A measuring wheel's telescopic pole needs its lowest, fixed tube. Heights are from the tube's foot; the groove side faces the wheel.

- Up to 44.5 mm it sits in the wheel carrier, from there to 96.5 mm in the stand's bracket, and from 255.5 mm to its top at 268.5 mm in a clamp collar. The carrier and the bracket are bored to 29 mm, the collar to 28.91 mm for a press fit; all three have a key 1.5 mm deep on the wheel side.
- 4 mm blind rivets enter on the wheel side at 8.5, 32, 55 and 85 mm; a 3 mm peg enters opposite at 262 mm.
- Guides 26.6 mm across slide inside with 0.4 mm of play. The inner tube has a groove on the wheel side too, its floor 11 mm from the axis.
- Loads: 150 N along the tube, and 15 N·m sideways just above the bracket.
- Wet and grit; low mass matters.
- 20,000 a year.

Guides of 26.6 mm and 0.4 mm of play ask for a 27 mm bore, so inside a 29 mm outside the wall is 1 mm. The question is whether that is enough. With the groove and a rivet hole taken off, the section modulus is about 540 mm³, and 15 N·m gives 28 MPa. Even three times that at the edge of a hole is far below the yield of aluminium 6063-T6, so steel would only add mass.

I take extruded tube that is drawn afterwards, because the sliding fit needs the bore, and the collar's press fit the outside, held to within about 0.08 mm. The groove is formed in the whole wall, not cut, so the wall stays even; inside, its ridge stands 12 mm from the axis and clears the inner tube's groove by 1 mm. Its edges are rounded to 0.8 mm.

After that the tube is only sawn to 268.5 mm, drilled through one wall at a time (4.1 mm for the rivets, 3 mm for the peg) and anodised.

CAD program (CadQuery, mm):

```python
"""Bottom tube, with its foot at z = 0. TUBE_FOOT, RIVETS and COLLARS are heights over the floor."""

import cadquery as cq

TUBES = (29, 25, 21)
TUBE_WALL = 1
GROOVE = 1.5
GROOVE_AT = 16.3
TUBE_FOOT = 203
RIVETS = (211.5, 235, 258, 288)
RIVET_HOLE = 4.1
COLLARS, COLLAR_SOCKET = (458.5, 505.5), 13


def tube_section(d, length):
    """Round, with a groove in front; all sizes nest."""
    groove = cq.Workplane("XY").center(0, -GROOVE_AT).circle(GROOVE_AT - d / 2 + GROOVE).extrude(length)
    return (
        cq.Workplane("XY")
        .circle(d / 2)
        .extrude(length)
        .cut(groove)
        .edges("|Z")
        .edges("<Y")
        .fillet(0.8)
    )


BOTTOM_L = COLLARS[0] + COLLAR_SOCKET - TUBE_FOOT
size = 0

rivet_holes = (
    cq.Workplane("XZ")
    .pushPoints([(0, z - TUBE_FOOT) for z in RIVETS])
    .circle(RIVET_HOLE / 2)
    .extrude(TUBES[size])
)
collar_hole = (
    cq.Workplane("XZ")
    .center(0, BOTTOM_L - COLLAR_SOCKET / 2)
    .circle(3 / 2)
    .extrude(-TUBES[size])
)

piece = (
    tube_section(TUBES[size], BOTTOM_L)
    .cut(tube_section(TUBES[size] - 2 * TUBE_WALL, BOTTOM_L))
    .cut(rivet_holes)
    .cut(collar_hole)
)

result = piece
```
